The hub of a motor brake passes 8.6 N m from a floating friction disc to the motor shaft, and lets the disc slide as the brake opens and its facings wear by up to 1.5 mm. From the fixed friction face, the 17 mm shaft begins at a shoulder at 0.5 mm and has a 5 x 5 x 16 mm key that stands 2 mm proud; the disc's 3 mm steel carrier lies at 2 to 5 mm. A magnet with a 40 mm bore surrounds the hub from 12.7 mm on, with a shaft seal from 35.7 mm; 4,000 hubs are made a year.

Torque has to pass while the disc stays free to move along the shaft, so the hub has straight teeth over its full length. There are 22 of module 1.5. At their 16.5 mm pitch radius, 8.6 N m is 521 N, or 24 N a tooth if they share it evenly. They are cut with 0.15 mm of backlash, so the disc doesn't bind. Over the tips the hub measures 36 mm, which leaves 2 mm all round in the magnet's bore.

The length of 18 mm comes from the key, not the disc. The key's straight part is 11 mm long and 2 mm high in the hub, and takes 8.6 N m / 8.5 mm = 1,010 N, or 46 N/mm². C45 carries that without hardening. Between the keyway's corners and the tooth roots 3.5 mm of steel remain.

The blank is turned, the keyway broached and the teeth hobbed. Its flat ends fit between the shaft's shoulder and a circlip.

The model, in CadQuery:

```python
"""Brake hub. z = 0 is its end on the shaft's shoulder, 0.5 mm from the fixed friction face; z runs toward the magnet."""

from math import acos, cos, degrees, pi, radians, sin, tan
import cadquery as cq

SIDES = (-1, 1)
SMALL_KEY = (5, 5, 16, 3)
KEYWAY = {8: 3.3, 6: 2.8, 5: 2.3}  # DIN 6885: depth in the hub
BACKLASH = 0.15
FLANK = 20
SPLINE_MODULE = 1.5
SPLINE_TEETH = 22
HUB_L = 18


def polar(radius, angle):
    return radius * cos(radians(angle)), radius * sin(radians(angle))


def flanks(module, teeth, backlash, tip=1, root=1.25):
    """Involute flanks in turn round a gear with a gap on +x: three points of each, and one on the root circle."""
    pitch_r = module * teeth / 2
    pressure = radians(FLANK)
    base_r, root_r, tip_r = pitch_r * cos(pressure), pitch_r - root * module, pitch_r + tip * module

    def half_gap(radius):
        roll = acos(min(1, base_r / radius))
        return degrees(pi / 2 / teeth + backlash / 2 / pitch_r + tan(roll) - roll - tan(pressure) + pressure)

    radii = (root_r, max(base_r, root_r + 0.1), pitch_r, tip_r)
    return [[polar(r, 360 * k / teeth + s * half_gap(r)) for r in radii[::s]] for k in range(teeth) for s in SIDES]


def gear_profile(sides, tip_r):
    teeth = len(sides) // 2
    profile = cq.Workplane("XY").moveTo(*sides[0][0])
    for k, (down, up, following) in enumerate(zip(sides[::2], sides[1::2], sides[2::2] + sides[:1])):
        profile = (
            profile.threePointArc(down[1], down[2])
            .lineTo(*down[3])
            .lineTo(*up[0])
            .lineTo(*up[1])
            .threePointArc(up[2], up[3])
            .threePointArc(polar(tip_r, 360 * (k + 0.5) / teeth), following[0])
        )
    return profile.close()


HUB_BORE = 17
HUB_TIP = 1.1
HUB_EDGE = 0.5

blank = (
    cq.Workplane("XY")
    .circle(SPLINE_MODULE * (SPLINE_TEETH + 2) / 2)
    .extrude(HUB_L)
    .faces("<Z or >Z")
    .edges()
    .chamfer(HUB_EDGE)
)

keyway = cq.Workplane("XY").box(
    HUB_BORE / 2 + KEYWAY[SMALL_KEY[0]], SMALL_KEY[0], HUB_L, centered=(False, True, False)
)

hub = (
    gear_profile(
        flanks(SPLINE_MODULE, SPLINE_TEETH, BACKLASH, tip=HUB_TIP),
        SPLINE_MODULE * (SPLINE_TEETH / 2 + HUB_TIP),
    )
    .extrude(HUB_L)
    .intersect(blank)
    .faces(">Z")
    .workplane(origin=(0, 0, 0))
    .hole(HUB_BORE)
    .cut(keyway)
)

result = hub
```
